Spilled bath liquid must not reach the switches behind a control panel, yet eight of them are pressed through this part. It lies in a recess 0.28 mm deep and 160.6 mm wide, with arched lower and upper edges that run from y = 2.2 and 114.8 mm in the middle to 26.7 and 108.3 at the sides; switch stems stand 0.4 mm above the panel's face at (-64, 86), (60, 94.5), (60, 79.5) and at x = 0, ±29.5 and ±59 on y = 44.5, and need 1.6 N and 0.25 mm of travel. A display window, 72 x 26 mm and centred at (0, 87), lies under it and must stay visible over at least 65 x 20 mm; 2,000 panels are built a year.

Separate buttons would each leave a gap for liquid, so one unbroken film covers all eight switches. PET, 0.28 mm thick, fills the recess flush and bends many times without cracking.

The keys are formed into the film as low pillows, 0.8 mm proud. Their edges slope at 45°, which lets the film leave the tool and flex. Under each pillow 0.12 mm stays free above the stem, so a switch is not held down at rest. A press moves the film 0.12 + 0.25 = 0.37 mm, less than half the pillow's height.

Shapes tell the keys apart: a 15 mm round power key, two 11 mm arrow keys, and five ovals of 20 x 13 mm.

The outline is 0.3 mm smaller than the recess all round. The display opening is 68 x 22 mm, so the film laps 2 mm over the window on every side and is glued there to seal it.

The part in CadQuery (millimetres):

```python
"""Overlay. One film with embossed keys, which seals the face."""

import cadquery as cq

OVERLAY_W, OVERLAY_LOW, OVERLAY_TOP, OVERLAY_T = 160, (2.5, 27), (114.5, 108), 0.28
WINDOW = (68, 22)
WINDOW_Y = 87
POWER_KEY, POWER_KEY_D, ARROW_KEYS, ARROW_KEY = (-64, 86), 15, [(60, 94.5), (60, 79.5)], 11
MODE_KEYS, MODE_KEY = [(29.5 * k, 44.5) for k in range(-2, 3)], (20, 13)
KEY_PROUD = 0.8


def arrow_plan(plane, r):
    return plane.moveTo(-r, 0).threePointArc((0, -r), (r, 0)).lineTo(r, r).lineTo(-r, r).close()


def key_pillows():
    power_key = (
        cq.Workplane("XY")
        .circle(POWER_KEY_D / 2)
        .workplane(offset=KEY_PROUD)
        .circle(POWER_KEY_D / 2 - KEY_PROUD)
        .loft()
    )
    mode_key = (
        cq.Workplane("XY")
        .ellipse(MODE_KEY[0] / 2, MODE_KEY[1] / 2)
        .workplane(offset=KEY_PROUD)
        .ellipse(MODE_KEY[0] / 2 - KEY_PROUD, MODE_KEY[1] / 2 - KEY_PROUD)
        .loft()
    )
    arrow_foot = arrow_plan(cq.Workplane("XY"), ARROW_KEY / 2)
    arrow_key = arrow_plan(arrow_foot.workplane(offset=KEY_PROUD), ARROW_KEY / 2 - KEY_PROUD).loft()

    pillows = power_key.translate((*POWER_KEY, 0))
    for x, y in MODE_KEYS:
        pillows = pillows.union(mode_key.translate((x, y, 0)))
    for (x, y), turn in zip(ARROW_KEYS, (180, 0)):
        pillows = pillows.union(arrow_key.rotate((0, 0, 0), (0, 0, 1), turn).translate((x, y, 0)))
    return pillows


def overlay_blank():
    x = OVERLAY_W / 2
    (low_middle, low_end), (top_middle, top_end) = OVERLAY_LOW, OVERLAY_TOP
    return (
        cq.Workplane("XY")
        .moveTo(-x, low_end)
        .threePointArc((0, low_middle), (x, low_end))
        .lineTo(x, top_end)
        .threePointArc((0, top_middle), (-x, top_end))
        .close()
        .moveTo(0, WINDOW_Y)
        .rect(*WINDOW)
        .extrude(-OVERLAY_T)
    )


pillows = key_pillows()
result = overlay_blank().union(pillows).cut(pillows.translate((0, 0, -OVERLAY_T)))
```
